Outer half of a toy robot's left shin. Datum: knee axis, in a plane 39 mm from the robot's middle; x forward, y up, depth outward (mm).
- Inner half: the seam passes through the datum and moves outward 0.056 per mm downward. Screw tubes with 5.6 sockets, for 2.6 × 8 tapping screws, meet this half at (−8, −26), depth 10.5, and (14, −48), depth 11.7.
- Thigh: its tongue reaches depth 8.5 and turns about 16° on a 3 × 40 pin at the knee, which the shin holds.
- Knee link: 7 thick, face at depth 2.8, on a 3 × 20 pin at (−18, 4), also held by the shin.
- Foot: ankle axis at (−5, −88). The foot's top is round, 30 in radius about that axis; its opening ends at depth 20.3, and its 3 mm pin turns in the shin by ±12°.
- A 26 mm cover disc snaps on over the knee. It has two hooks, 6 wide, with outer faces at (0, ±8.5) and barbs that point away from the axis and catch 6.8 under the disc.
- Load: 260 N along the leg, half on each side.
- A steel link and two leads pass inside.
- 100,000 a year.

The shin is a hollow strut between two forks. At the knee it straddles the thigh's tongue, with the fork face at depth 8.9, 0.4 mm clear. At the ankle it becomes a tongue itself, ending at depth 20, 0.3 mm inside the foot's opening.

The knee pins stand still in the shin. Their seats taper with the mould's draft and close on the last of the pin, 0.03 mm under its size, so no clips are needed. At the ankle the shin turns, so its bore is 3.1 mm, in a boss 5 mm long: 130 / (3 × 5) = 9 MPa.

The slanted seam lets one flat parting serve a leg whose foot stands wider than its knee. Two bosses take screws from the inner side, out of sight. The knee disc lies on the flat end of a 27.6 mm barrel, which is pierced for its hooks and has ribs behind for the barbs.

It is injection moulded in ABS with 1.6 mm walls and, outside the knee block, rounded inner corners.

The model, in build123d:

```python
"""Left shin outer. X forward, Y up, from the knee axis; outward is -Z, as the right-hand half is built toward +Z and then mirrored."""

import cmath
import functools
import math
from build123d import *

LIMB_WALL = 1.6
DRAFT, RIB_DRAFT, PIN_DRAFT = (math.tan(math.radians(a)) for a in (1.2, 0.7, 0.6))
SHUT_DRAFT = math.tan(math.radians(3))  # of a window's edges, along which cavity and core shut on each other
CORNER_R = 0.8
RIB = 1.2
FIT, GAP = 0.1, 0.3  # round trapped pieces; between shells
PILOT_D = 2.1
CLEAR_D = 2.9
BOSS_D, WELL_D, WELL_WALL, WELL_FLOOR, SPIGOT = 5.4, 5.5, 1.2, 1.8, 1.2
PIN_D = 3
PIN_BOSS_D = 6.2
PIVOT_PLAY, SEAT_GRIP = 0.1, 0.03  # at the narrow end of a leg's bearing; of a seat on the end of its pin
HOOK_W = 6
HOOK_T = 1.2
HOOK_LENGTH = 6.8
HOOK_BARB = 0.7
HOOK_PLAY = 0.2
THIGH_X, SHIN_X, FOOT_X = 38.3, 39, 45
ANKLE = (-5, -88)
TONGUE_HALF = 9.2
LINK_SLOT_HALF = 4
DISC_HOOKS = [((0, 8.5), 90), ((0, -8.5), 270)]
SHIN_CLIP = (-10, -50, -4.2)
CLIP_W = 2.15
SHIN_SPLAY = 0.056
SHIN = [(-15, -5), (-20, -66), (21, -66), (24.5, -42, 40), (18, -5)]
SHIN_LEVELS = {1: [(0, 0, -SHIN_SPLAY), (14.5, 0.35, -0.125), (20, 5, -0.16)], -1: [(0, 0, SHIN_SPLAY), (15.5, 0.35, -0.005), (22, 5, -0.035)]}
KNEE_BLOCK = [(-25, 15), (-26, -6, 20), (-24.5, -15.5, 0, 2), (20, -15.5), (24, -4, 12), (23.5, 12), (18.8, 12), (13, 5), (-13, 5), (-19.3, 15)]
KNEE_LEVELS = [(0, 0), (8.8, 0.2), (11.7, 1.1), (13.2, 2.4)]
KNEE_BOSS_D = 27.6
KNEE_HALF = 22.2
KNEE_DISC_D = 26
ANKLE_TONGUE, ANKLE_TONGUE_HALF = [(-10, 36), (-9, -8, 6), (8, -8, 6), (9, 36)], 14  # from the ankle
SHIN_SCREWS, HUMP_R = [(-8, -26), (14, -48)], 30
SHIN_PIN = (-18, 4)
EYE_WALL = 1.55
THIGH_LINK_T = 7
SHIN_LINK_T, SHIN_LINK_PLAY = 2, 0.25  # steel strip; to each side in its guides
PINS = {"Pivot pin": (3, 40), "Foot pin": (4, 24), "Roller axle": (3, 50), "Shin link pin": (3, 20), "Foot gear shaft": (2, 16), "Arm gear shaft": (2, 20)}
LEAD_D = 1


def spun(point, degrees):
    p = complex(*point[:2]) * cmath.rect(1, math.radians(degrees))
    return p.real, p.imag


def plus(*points):
    return tuple(map(sum, zip(*points)))


def polar(radius, degrees):
    return spun((radius, 0), degrees)


def oblong(x0, x1, y0, y1, radius=0):
    return [(x0, y0, radius), (x1, y0, radius), (x1, y1, radius), (x0, y1, radius)]


def around(at, width, height, radius=0):
    return oblong(at[0] - width / 2, at[0] + width / 2, at[1] - height / 2, at[1] + height / 2, radius)


def outline(corners, inset=0.0, step=0.0, z=0.0, lean=0.0):
    """A closed wire through corners (x, y, radius, share), moved in by inset and by each edge's share of step, on a plane at z that rises by lean along Y."""
    corners = [(*c, *(0, 1)[len(c) - 2:]) for c in corners]
    spots = [complex(c[0], c[1] * math.hypot(1, lean)) for c in corners]
    ways = [(b - a) / abs(b - a) for a, b in zip(spots, spots[1:] + spots[:1])]
    hand = math.copysign(1, sum((a.conjugate() * b).imag for a, b in zip(spots, spots[1:] + spots[:1])))
    plane = Plane((0, 0, z), x_dir=(1, 0, 0), z_dir=(0, -lean, 1))
    place = lambda p: plane.from_local_coords((p.real, p.imag))
    runs = []
    for k, corner in enumerate(corners):
        u, v, before, after = ways[k - 1], ways[k], inset + step * corners[k - 1][3], inset + step * corner[3]
        bend = cmath.phase(v / u)
        tip = spots[k] + hand * (before * v - after * u) / math.sin(bend) if abs(bend) > 1e-6 else spots[k] + hand * 1j * u * after
        radius = corner[2] and max(corner[2] - max(before, after) * hand * math.copysign(1, bend), 0.4)
        cut = radius * math.tan(abs(bend) / 2)
        middle = tip + (v - u) / abs(v - u) * radius * (1 / math.cos(bend / 2) - 1) if radius else tip
        runs.append([place(p) for p in (tip - u * cut, middle, tip + v * cut)])
    edges = []
    for run, following, corner in zip(runs, runs[1:] + runs[:1], corners):
        edges += [Edge.make_three_point_arc(*run)] if corner[2] else []
        edges.append(Edge.make_line(run[2], following[0]))
    return Wire(edges)


def ruled(wires):
    """A solid through outlines of the same corners, with flat faces wherever their edges allow."""
    faces = [Face(wires[0]), Face(wires[-1])]
    for low, high in zip(wires, wires[1:]):
        for a, b in zip(low.edges(), high.edges()):
            p, q, r, s = a @ 0, a @ 1, b @ 1, b @ 0
            flat = a.geom_type == GeomType.LINE and abs((q - p).cross(s - p).normalized().dot(r - p)) < 1e-7
            faces.append(Face(Wire.make_polygon([p, q, r, s])) if flat else Face.make_surface_from_curves(a, b))
    return Solid(Shell(faces))


def prism(corners, z0, z1, inset=0.0, draft=DRAFT):
    """An outline drawn from z0 to z1, where it is narrower by its draft."""
    if not draft:
        return Solid.extrude(Face(outline(corners, inset, z=z0)), (0, 0, z1 - z0))
    return ruled([outline(corners, inset, z=z0), outline(corners, inset + draft * abs(z1 - z0), z=z1)])


def faceted(corners, levels, side=1, inset=0.0):
    """A chamfered body on one side of the seam, through levels (height, step, lean). With inset: the room in it, which reaches past the seam."""
    levels = [(*level, 0)[:3] for level in levels]
    normals = [complex(b[0] - a[0], b[1] - a[1]) for a, b in zip(levels, levels[1:])]
    normals = [n / abs(n) for n in normals] + [1j]
    mitres = [1 + (1j / inset if inset else 0)] + [(a + b) / (1 + (a * b.conjugate()).real) for a, b in zip(normals, normals[1:])]
    levels = [(z - inset * m.imag, step - inset * (1 - m.real), lean) for (z, step, lean), m in zip(levels, mitres)]
    if len(levels) > 2 and levels[-1][0] - levels[-2][0] < 0.3:  # a small chamfer has no counterpart inside
        levels[-2:] = [(levels[-1][0], *levels[-2][1:])]
    levels[1] = (levels[1][0], max(levels[1][1], RIB_DRAFT * (levels[1][0] - levels[0][0])), levels[1][2])
    return ruled([outline(corners, inset, step, side * z, side * lean) for z, step, lean in levels])


def turned(profile, at=(0, 0), side=1):
    """A round body from its half section (radius, z)."""
    face = Face(Wire.make_polygon([(r, 0, side * z) for r, z in profile]))
    return Solid.revolve(face, 360, Axis.Z).moved(Location((*at, 0), (0, 0, 37)))


def post(at, diameter, z0, z1, draft=RIB_DRAFT):
    """A round post that has its diameter at z0 and widens toward z1."""
    return turned([(0, z0), (diameter / 2, z0), (diameter / 2 + draft * abs(z1 - z0), z1), (0, z1)], at)


def rod(a, b, radius, end_radius=None):
    way = Vector(b) - Vector(a)
    plane = Plane(a, z_dir=way)
    return Solid.make_cone(radius, end_radius, way.length, plane) if end_radius else Solid.make_cylinder(radius, way.length, plane)


def web(corners, z0, z1):
    """A rib that has this outline at its tip z0, and thickens toward its root z1."""
    return prism(corners, z0, z1, draft=-RIB_DRAFT)


def window(corners, height, side, grow=0.0):
    """An opening that is cut from the seam through an outer wall, with edges that lean enough for the mould's halves to shut along them."""
    return prism(corners, side * (height + grow), -side * 1.5, DRAFT * (height + grow) - grow, -SHUT_DRAFT)


def creases(body, least=25):
    """The edges at which two faces meet at more than this angle."""
    faces = {}
    for face in body.faces():
        for edge in face.edges():
            faces.setdefault(edge, []).append(face)
    return [edge for edge, pair in faces.items() if len(pair) == 2 and pair[0].normal_at(edge @ 0.5).get_angle(pair[1].normal_at(edge @ 0.5)) > least]


def coved(room, side):
    """A room whose corners are rounded, but for those of its open face."""
    room = room.solid()
    mouth = min(room.faces(), key=lambda face: side * face.center().Z).edges()
    return room.fillet(CORNER_R, [edge for edge in creases(room) if edge not in mouth])


def seam(side, lean=0.0):
    return Plane((0, 0, 0), x_dir=(1, 0, 0), z_dir=(0, -lean * side, side))


def well_tube(at, meet, side, reach=42):
    """The sunk tube of a screw that enters from this side; its floor lies on the other half's boss at the level meet."""
    return post(at, WELL_D + 2 * WELL_WALL, meet - side * SPIGOT, side * reach)


def well_bore(at, meet, side, reach=45):
    """What is cut from that tube: the socket for the boss, the screw's clearance and the well."""
    socket, level = BOSS_D / 2 + FIT, side * meet
    top = WELL_D / 2 + RIB_DRAFT * (reach - level - WELL_FLOOR)
    return turned([(0, level - SPIGOT - 0.1), (socket + 0.2, level - SPIGOT - 0.1), (socket, level - SPIGOT + 0.3), (socket, level), (CLEAR_D / 2, level),
                   (CLEAR_D / 2, level + WELL_FLOOR), (WELL_D / 2, level + WELL_FLOOR), (top, reach), (0, reach)], at, side)


def boss(at, tip, side, diameter=BOSS_D, bore=PILOT_D, reach=42):
    """A hollow boss with a lead-in, from its tip to the wall on this side."""
    level, lead = side * tip, min(0.3, (diameter - bore) / 8)
    root = [(diameter / 2 + RIB_DRAFT * (reach - level), reach), (bore / 2 - PIN_DRAFT * (reach - level), reach)]
    return turned([(bore / 2, level + lead), (bore / 2 + lead, level), (diameter / 2, level), *root], at, side)


def pin_boss(at, tip, side, name, reach=42, middle=0.0):
    """A boss whose seat closes by its draft on the end of this pin, and is cored on to the wall."""
    (d, length), level = PINS[name], side * tip
    r, end, outside = (d - SEAT_GRIP) / 2, side * middle + length / 2 + 0.2, d / 2 + EYE_WALL
    mouth = r + PIN_DRAFT * (end - level)
    return turned([(mouth, level + 0.2), (mouth + 0.2, level), (outside, level), (outside + RIB_DRAFT * (reach - level), reach),
                   (r - 0.2 - PIN_DRAFT * (reach - end), reach), (r - 0.2, end), (r, end)], at, side)


def hook_place(spot, level=0.0, side=1):
    """The outer face of a hook's leg, where the cover lies on its shell; the barb points along Y."""
    at, turn = spot
    return Plane((*at, level), x_dir=(*polar(side, turn - 90), 0), z_dir=(0, 0, side)).location


def hook_ribs(spots, level, side):
    """Inside a shell: the ribs on whose ends the barbs catch."""
    rib = web(oblong(-HOOK_W / 2, HOOK_W / 2, 0, HOOK_PLAY + RIB), 0.15 - HOOK_LENGTH, -0.5)
    return [rib.moved(hook_place(spot, level, side)) for spot in spots]


def hook_holes(spots, level, side):
    hole = prism(oblong(-HOOK_W / 2 - GAP, HOOK_W / 2 + GAP, -HOOK_T - HOOK_BARB - HOOK_PLAY, HOOK_PLAY), -HOOK_LENGTH - 0.2, 1, draft=RIB_DRAFT)
    return [hole.moved(hook_place(spot, level, side)) for spot in spots]


def lead_slot(at):
    x, y, z = at
    return prism(around((x, y), CLIP_W, 4), z - LEAD_D / 2 - FIT, 1, draft=-RIB_DRAFT)


def lead_clip(at):
    """A forked rib on the inner half of a leg, which takes the pair of leads."""
    return web(around(at, CLIP_W + 4, RIB), at[2] + 1.6, -30).cut(lead_slot(at))


def screwed(screws, side, well_side):
    """The wells or the bosses of one half."""
    return [(well_tube if side == well_side else boss)(at, meet, side) for at, meet in screws]


def hollow(room, fittings, side, lean=0.0):
    """Shells the part in hand: takes the room out but for its ribs and bosses, which may stand past the seam."""
    add(room.cut(*fittings) if fittings else room, mode=Mode.SUBTRACT)
    plane = seam(side, lean)
    tips = [f.split(plane, Keep.BOTTOM) for f in fittings if min(plane.to_local_coords(Vector(v)).Z for v in f.vertices()) < -0.01]
    if tips:
        add(tips)


def drill_wells(screws, side, well_side):
    if side == well_side:
        add([well_bore(at, meet, side) for at, meet in screws], mode=Mode.SUBTRACT)


SHIN_WELLS = [(at, 9 - SHIN_SPLAY * at[1]) for at in SHIN_SCREWS]
KNEE_SHIFT, ANKLE_SHIFT = THIGH_X - SHIN_X, FOOT_X - SHIN_X  # of the thigh's and the foot's seam from the shin's


def shin_parts(side, inset=0.0):
    lean = -side * SHIN_SPLAY
    hump = post(ANKLE, 2 * (HUMP_R + 0.6 + inset), -side * 8, side * 36)
    calf = faceted(SHIN, SHIN_LEVELS[side], side, inset).cut(hump)
    block = faceted(KNEE_BLOCK, [(0, 0, lean), *KNEE_LEVELS[1:]], side, inset)
    r, end = KNEE_BOSS_D / 2 - inset, KNEE_HALF - inset
    barrel = turned([(0, 3), (r + 0.2, 3), (r - 0.05, end - 0.5), (r - 0.5, end), (0, end)], side=side)
    tongue = faceted([(*plus(c[:2], ANKLE), *c[2:]) for c in ANKLE_TONGUE], [(0, 0, lean), (ANKLE_TONGUE_HALF + side * ANKLE_SHIFT, 0.25)], side, inset)
    return block, calf, barrel, tongue


def shin_body(side, inset=0.0):
    block, calf, *parts = shin_parts(side, inset)
    return calf.fuse(block, *parts)


def shin_room(side):
    block, *parts = shin_parts(side, LIMB_WALL)
    return block.fuse(*(coved(part, side) for part in parts))


def shin_gaps(side, grow=0.0):
    """The fork for the thigh's tongue, the relief for the thigh link, the way out for the motor's leads and, in the inner half, that for the shin link."""
    fork = window(oblong(-18.4, 18.2, -2, 20), TONGUE_HALF + 0.4 + side * KNEE_SHIFT, side, grow)
    relief = window(oblong(-22, -16, 8, 19), LINK_SLOT_HALF + side * KNEE_SHIFT, side, grow)
    way = rod(*((ANKLE[0] - 0.5, ANKLE[1] - drop, -SHIN_SPLAY * (ANKLE[1] - drop)) for drop in (5, 11)), 2.2 + grow)
    slit = prism([plus(ANKLE, c) for c in ((4, 2), (18, 2), (18, 34), (4, 34))], KNEE_SHIFT - SHIN_LINK_T / 2 - 2 * SHIN_LINK_PLAY - grow, 7, FIT - grow, -SHUT_DRAFT)
    return [fork, relief, way, *([slit] if side < 0 else [])]


def shin_half(side):
    cheek = ANKLE_SHIFT + side * ANKLE_TONGUE_HALF
    with BuildPart() as half:
        add(shin_body(side))
        pivots = [pin_boss((0, 0), KNEE_SHIFT + side * (TONGUE_HALF + 0.2), side, "Pivot pin"), post(ANKLE, PIN_BOSS_D, cheek - side * 5, cheek)]
        ribs = [*hook_ribs(DISC_HOOKS, side * KNEE_HALF, side), *([lead_clip(SHIN_CLIP)] if side < 0 else [])]
        hollow(shin_room(side), [*screwed(SHIN_WELLS, side, -1), *pivots, *ribs], side, -SHIN_SPLAY)
        add(shin_gaps(side), mode=Mode.SUBTRACT)
        add(pin_boss(SHIN_PIN, KNEE_SHIFT + side * (THIGH_LINK_T / 2 + GAP), side, "Shin link pin", KNEE_LEVELS[-1][0] - 1))
        add(post(ANKLE, PIN_D + PIVOT_PLAY, cheek + side * 0.01, cheek - side * 6), mode=Mode.SUBTRACT)
        add([post((0, 0), KNEE_DISC_D + 2 * GAP, side * KNEE_HALF, side * 30), *hook_holes(DISC_HOOKS, side * KNEE_HALF, side)], mode=Mode.SUBTRACT)
        drill_wells(SHIN_WELLS, side, -1)
    return half.part


@functools.cache
def make_right_shin_outer():
    return shin_half(1)


result = mirror(make_right_shin_outer(), Plane.XY)
```
